All switchgear of a compressor is wired on the bench and then goes into its box in one piece. Design the plate it sits on.

Datum: the plate's middle, seen from the front (x right, y up). It enters through an opening 270 wide and 494 high, whose centre is 16 below the datum. In the box, four M6 standoffs at x ±113, y ±218 hold it 8.5 mm off the back wall.

M4 screws from the front hold:

- rails and cable ducts: x ±107, at y 160, 80, 0, −85 and −150
- a cable bracket: x ±75, y −196
- a transformer: x 32 and 88, y 112.5 and 207.5

An earth stud on the back wall at x 130, y 145 needs room for its lug and a spanner, down to y 110.

The gear weighs 4 kg and vibrates. The plate must conduct to earth. 1,500 a year.

This is a flat plate with many threads, and it has to conduct. Galvanised steel DX51D does so without masking or paint. At 2 mm it carries 4 kg on four standoffs without folds, so laser cutting is the only forming step.

It measures 256 × 460 mm. That leaves 7 mm at each side of the opening, though only 1 mm at the top, so it goes in straight.

Sixteen 5.4 mm holes take M4 clinch nuts from behind. The nuts are 2 mm high and fit easily in the 8.5 mm gap. Rails can then be changed from the front without anyone holding a nut. The standoff screws pass through 6.6 mm holes.

The earth stud lies just outside the right-hand edge. A notch there, 10 mm deep and 50 mm long, from y 107.5 to 157.5, clears its lug and a spanner. The corners have a 5 mm radius, for the hands that lift the plate in.

CAD program (FreeCAD, mm):

```python
"""Gear plate."""

import FreeCAD as App
import Part
from FreeCAD import Vector


def about(size):
    return -size / 2, size / 2


def pattern(x, y, width, height):
    return [(x + u * width / 2, y + v * height / 2) for u in (-1, 1) for v in (-1, 1)]


CLEAR = {3: 3.4, 4: 4.5, 5: 5.5, 6: 6.6, 8: 9, 10: 11}
CLINCH = {3: (4.2, 6.3, 1.5), 4: (5.4, 7.9, 2), 5: (6.4, 8.7, 2), 6: (8.75, 11, 4)}
BOX_YS, BOX_ZS = (-10, 280), (272, 816)
BOX_Y, BOX_Z = sum(BOX_YS) / 2, sum(BOX_ZS) / 2
GEAR_PLATE_T, GEAR_PLATE_SIZE = 2, (256, 460)
GEAR_PLATE = (BOX_Y, BOX_Z + 16)  # its centre, as (y, z) in the machine
RAIL_L = 230
RAILS = [160, 0, -150]
DUCTS = [80, -85]
TRANSFORMER, TERMINAL = (78, 84, 26, 4), (6, 50, 40, 1)
TRANSFORMER_X = 60  # place along the top rail
CABLE_RAIL_L, CABLE_RAIL_YS, CABLE_RAIL_FOOT, CABLE_DROP = 190, (-9, 12), 16, 42  # takes the cables' pull off the terminals
CABLE_RAIL = RAILS[2] - TERMINAL[1] / 2 - CABLE_DROP
EARTH_STUD = (5, 705)  # (y, z) inside the box, for the wire from the earth bar
STUD_NOTCH = (50, 24)  # in the gear plate, round that stud's lug and spanner
PANEL_SCREWS = pattern(0, 0, GEAR_PLATE_SIZE[0] - 30, GEAR_PLATE_SIZE[1] - 24)
RAIL_SCREWS = [(s * (RAIL_L / 2 - 8), y) for y in RAILS + DUCTS for s in (-1, 1)]
RAIL_SCREWS += [(x, CABLE_RAIL + CABLE_RAIL_YS[1] + CABLE_RAIL_FOOT - 7) for x in about(CABLE_RAIL_L - 40)]
TRANSFORMER_FEET = (56, TRANSFORMER[1] + 11)
TRANSFORMER_SCREWS = pattern(TRANSFORMER_X, RAILS[0], *TRANSFORMER_FEET)
GEAR_NUTS = RAIL_SCREWS + TRANSFORMER_SCREWS


def block(xs, ys, zs, radius):
    """A box from zs[0] to zs[1], with rounded upright edges."""
    box = Part.makeBox(xs[1] - xs[0], ys[1] - ys[0], zs[1] - zs[0], Vector(xs[0], ys[0], zs[0]))
    upright = [e for e in box.Edges if abs(e.Vertexes[0].Z - e.Vertexes[1].Z) > 0.01]
    return box.makeFillet(radius, upright)


def holes(spots, d):
    """Cutters for holes through the plate."""
    return [Part.makeCylinder(d / 2, GEAR_PLATE_T + 2, Vector(x, y, -GEAR_PLATE_T - 1)) for x, y in spots]


plate = block(about(GEAR_PLATE_SIZE[0]), about(GEAR_PLATE_SIZE[1]), (-GEAR_PLATE_T, 0), 5)

# The plate's x runs along the machine's -y, and its y along the machine's z
notch_x = GEAR_PLATE[0] - EARTH_STUD[0]
notch_y = EARTH_STUD[1] - GEAR_PLATE[1] - STUD_NOTCH[0] / 4
notch = block(about(STUD_NOTCH[1]), about(STUD_NOTCH[0]), (-GEAR_PLATE_T - 1, 1), 5)
notch.translate(Vector(notch_x, notch_y, 0))

result = plate.cut([notch] + holes(PANEL_SCREWS, CLEAR[6]) + holes(GEAR_NUTS, CLINCH[4][0]))
Part.show(result)
```
